On top of a lifter's boom a hand slide switches the suction on and off, and a sprung index plunger must lock it against a careless knock. Design the support for that plunger. Its body has an M16 × 1.5 thread 12 mm long; the 10 mm pin stands 6 mm beyond the thread and must enter a hole in the slide's flank. That hole is 19 mm above the boom's steel top face, and the flank is 36 mm from the boom's centre line. The support's near face stands 37 mm from that line. The boom is a square tube 110 mm wide, its corners rounded to a radius of 12 mm, so the flat of its top ends 43 mm from the line. Someone pulling at the locked slide may load the pin with 300 N along the boom. It works outdoors, and 200 are made a year.

The plunger's thread sets the thickness. A 12 mm plate takes all 12 mm, eight turns, and its near face then lets the 6 mm of pin cross the 1 mm gap and enter the slide by 5. I laser-cut the plate from S355, drill and tap it, and weld it upright on the boom.

It is 40 mm long along the boom, the direction of the pull. There 300 N × 19 mm bends a section of 12 × 40 with under 2 MPa, so strength asks for much less. The length leaves 12 mm of steel on each side of the thread and gives a good seam at the foot. The outer half of the foot hangs over the tube's rounded corner, where a gap opens to 1.6 mm at the plate's outer face; the seam on that side must fill it.

The threaded hole sits 19 mm above the foot, and the plate ends 20 mm above the hole. Radii of 16 mm round off the top corners, where hands pass.

The model, in CadQuery:

```python
"""Valve lug. x runs along the boom, y up, z from the plate's outer face toward the slide; the origin is on the plunger's axis, 19 mm above the boom's top face."""

import cadquery as cq

BOOM_W = 150
BOOM_TUBE = 110
BOOM_TOP = BOOM_W + BOOM_TUBE / 2
PIPE_W = 224

lug = (
    cq.Workplane("XY", origin=(0, BOOM_TOP - PIPE_W, 0))
    .box(40, 20 - (BOOM_TOP - PIPE_W), 12, centered=(True, False, False))
    .edges("|Z")
    .edges(">Y")
    .fillet(16)
    .faces(">Z")
    .workplane(origin=(0, 0, 0))
    .hole(16)
)

result = lug
```
